A hollow sphere turns slowly round a lamp that stands still. This part carries the lamp into the sphere, brings its leads out, and is the bearing journal for one pole. It should barely be seen.

Distances run inward from the outside face of the case wall.

- Wall guide, bore 8.3 mm, from 7 mm outside to 5 mm inside. A 2.2 mm screw, 4 mm outside, enters from the rear and must stop the part from sliding and turning without touching the leads. Its tip ends 1.2 mm short of the part's axis.
- Wire hanger at 86 mm, with eyes 8.05 mm across.
- The sphere's nylon bush, bore 8.3 mm, from 110 to 117 mm.
- Lamp board, 1.6 mm thick. Its 7.4 mm wide head starts at 121 mm and must face the front. Its tail, 5.4 mm wide and 9 mm long, points back to the wall.
- Four leads, 0.8 mm each.
- Load: 15 N down at the bush.
- To change the lamp, the part is drawn out through the wall by hand.
- Yearly need: five.

Guide, hanger and bush all ask for 8 mm outside. The part must be clear and carry leads, so I take stock polycarbonate tube, 8 x 6 mm, sawn and faced to 158 mm. The 6 mm bore passes the board's tail, whose diagonal is 5.6 mm.

The bush's middle overhangs the hanger by 27 mm. The stress there is 15 x 27.3 / 34.4 mm³ = 12 MPa, against a yield of about 60.

A slot across the inner end, 1.8 mm wide and 3 mm deep, seats the board's shoulder at 121 mm and fixes its angle. It lies beyond the bush, so it does not weaken the loaded length.

The screw's hole is 2.3 mm, 30 mm from the outer end. It goes through the rear wall only, square to the board's face. It therefore sets the lamp to the front and leaves the far side of the bore to the leads. The outer 27 mm stand clear of the guide as a grip. Both ends are chamfered 0.3 mm inside and out, so leads and bush are not cut.

CAD program (build123d, mm):

```python
"""Lamp tube. z = 0 is its outer end, 34 mm outside the wall's outside face; z runs inward and x to the rear.

TUBE_X is the place of that end, from the middle of the case.
"""

from build123d import *

CASE_W = 300
GLUE_GAP = 0.2
LOCK_Z = -4
LOCK_HOLE_D = 2.3
TUBE_D, TUBE_X = 8, -184
TUBE_WALL, TUBE_L, TUBE_SLOT_L = 1, 158, 3  # a slot in its inner end seats and clocks the lamp board
EDGE_BREAK = 0.3
BOARD_T = 1.6
TOP = (Align.CENTER, Align.CENTER, Align.MAX)


def rims(part, radius, *heights):
    """The round edges of that radius at those heights."""
    round_edges = part.edges().filter_by(GeomType.CIRCLE)
    return [e for e in round_edges if abs(e.radius - radius) < 1e-4 and any(abs(e.arc_center.Z - z) < 1e-4 for z in heights)]


LOCK_X = CASE_W / 2 - LOCK_Z
TUBE_LOCK_Z = -LOCK_X - TUBE_X

bore_r = TUBE_D / 2 - TUBE_WALL
with BuildPart() as tube:
    with BuildSketch():
        Circle(TUBE_D / 2)
        Circle(bore_r, mode=Mode.SUBTRACT)
    extrude(amount=TUBE_L)
    chamfer(rims(tube, TUBE_D / 2, 0, TUBE_L) + rims(tube, bore_r, 0, TUBE_L), EDGE_BREAK)
    with Locations((0, 0, TUBE_L)):
        Box(BOARD_T + GLUE_GAP, TUBE_D, TUBE_SLOT_L, align=TOP, mode=Mode.SUBTRACT)
    with Locations(Plane((TUBE_D / 2, 0, TUBE_LOCK_Z), z_dir=(1, 0, 0))):
        Hole(LOCK_HOLE_D / 2, TUBE_D / 2)

result = tube.part
```
